- Shields a hydraulic cylinder from the roots and logs lying in a rake, and ties the cylinder's two lugs to the frame around them.
- Datum: the axis of the lower beam; x runs from there towards the upper rail, y across the bay.
- Beam's corner: reaches x = 37.3. Rail's nearest surface: x = 341.9.
- Tines close the bay at y = ±81.5.
- Lugs: two 10 mm plates centred on y = ±41, standing up to x = 56.
- The cylinder stays more than 45 mm behind this plane.
- Load: up to 4 kN of timber resting along one bay.
- Dirt, rain and knocks.
- 1,000 a year.

The four members around the bay set the outline: a flat plate 304.5 × 163 mm, touching beam, rail and both tines so that every edge can be welded.

Two notches, 11 mm wide and about 20 mm deep, let it drop over the lugs. They leave 1 mm beyond the lugs' ends and 1 mm of side play, which the welds fill. The lugs are thereby held some way up from the beam.

For a log lying along the plate, 4 kN over a fixed span of 163 mm gives 4,000 × 163/8 = 81,500 Nmm. On a section 304.5 mm long and 5 mm thick that is 64 MPa, so 5 mm of laser-cut S355 is enough. A stone pressed into one spot can still dent it; with over 45 mm behind, a dent doesn't reach the cylinder.

CAD program (FreeCAD, mm):

```python
"""Guard. Keeps the load off a cylinder, and ties its lugs to the tines and the rail.

x = 0 is the plate's lower edge, GUARD_FOOT from the beam's axis.
"""

import FreeCAD as App
import Part
from FreeCAD import Vector

PLATE = 10
GUARD_T = 5
FIT_UP = 1  # a notch is this much wider and deeper than its lug, which lies against one side; the weld fills the rest
TINE_PITCH = 173
BAY_W = TINE_PITCH - PLATE
GUARD_FOOT, GUARD_L = 37.3, 304.5
LUG_ROOT_R = 56
FORK_GAP = 72

# notches over the lugs
notch_d = LUG_ROOT_R - GUARD_FOOT + FIT_UP
notches = [
    Part.makeBox(2 * notch_d, PLATE + FIT_UP, 2 * GUARD_T, Vector(-notch_d, y, -GUARD_T))
    for y in (-FORK_GAP / 2 - PLATE, FORK_GAP / 2)
]

guard = Part.makeBox(GUARD_L, BAY_W, GUARD_T, Vector(0, -BAY_W / 2, -GUARD_T / 2)).cut(notches)

result = guard
Part.show(result)
```
